- Keeps a rail 2 mm off the side of an instrument's arm, and lets that distance be corrected later without machining.
- Datum: turning axis, at the rail's lower edge; y rearward, z up.
- Rail: 30 mm high, ending at y 112.
- Arm: flat side from y 0 to 112, z -1 to 22.
- Two M5 screws clamp the joint at y 52 and 97, z 12. Round each stands a hollow dowel, 7.96 mm across and 7 long, in seats 3 mm deep on both sides.
- Load: the screws' clamping force; the dowels take the shear.
- Need: 100 a year.

Since the dowels locate the rail, the shim only has to be flat and of the right thickness. Sheet 5052 of 2 mm gives that as bought, and a laser cuts the outline and needs no tool.

One strip under both screws is easier to hold during assembly than two loose washers, and it supports the rail along 68 mm, from y 44 to the arm's end. It is 20 mm high, centred on the screws, so its upper edge is flush with the arm's at z 22.

The holes are 8.4 mm, 0.2 mm clear of the dowel all round, so that the shim never competes with it for position. The dowel has 1 mm of spare length in its seats; a thinner sheet, down to just over 1 mm, can therefore replace this one.

The part in CadQuery (millimetres):

```python
"""Rail shim, drawn flat: x is the brief's y, y runs up from the screws' line at the brief's z 12, and z runs from the rail toward the arm."""

import cadquery as cq

ARM_BACK = 112
RAIL_PITCH = 45
RAIL_ROW = [-128 + RAIL_PITCH * k for k in range(6)]
RAIL_SCREWS = RAIL_ROW[4:]
SHIM_T, SHIM_FRONT, SHIM_H = 2, 44, 20
SLEEVE_D = 8

shim = (
    cq.Workplane("XY", origin=(SHIM_FRONT, 0, 0))
    .box(ARM_BACK - SHIM_FRONT, SHIM_H, SHIM_T, centered=(False, True, False))
    .edges("|Z")
    .fillet(1)
    .faces(">Z")
    .workplane(origin=(0, 0, 0))
    .pushPoints([(y, 0) for y in RAIL_SCREWS])
    .hole(SLEEVE_D + 0.4)
)

result = shim
```
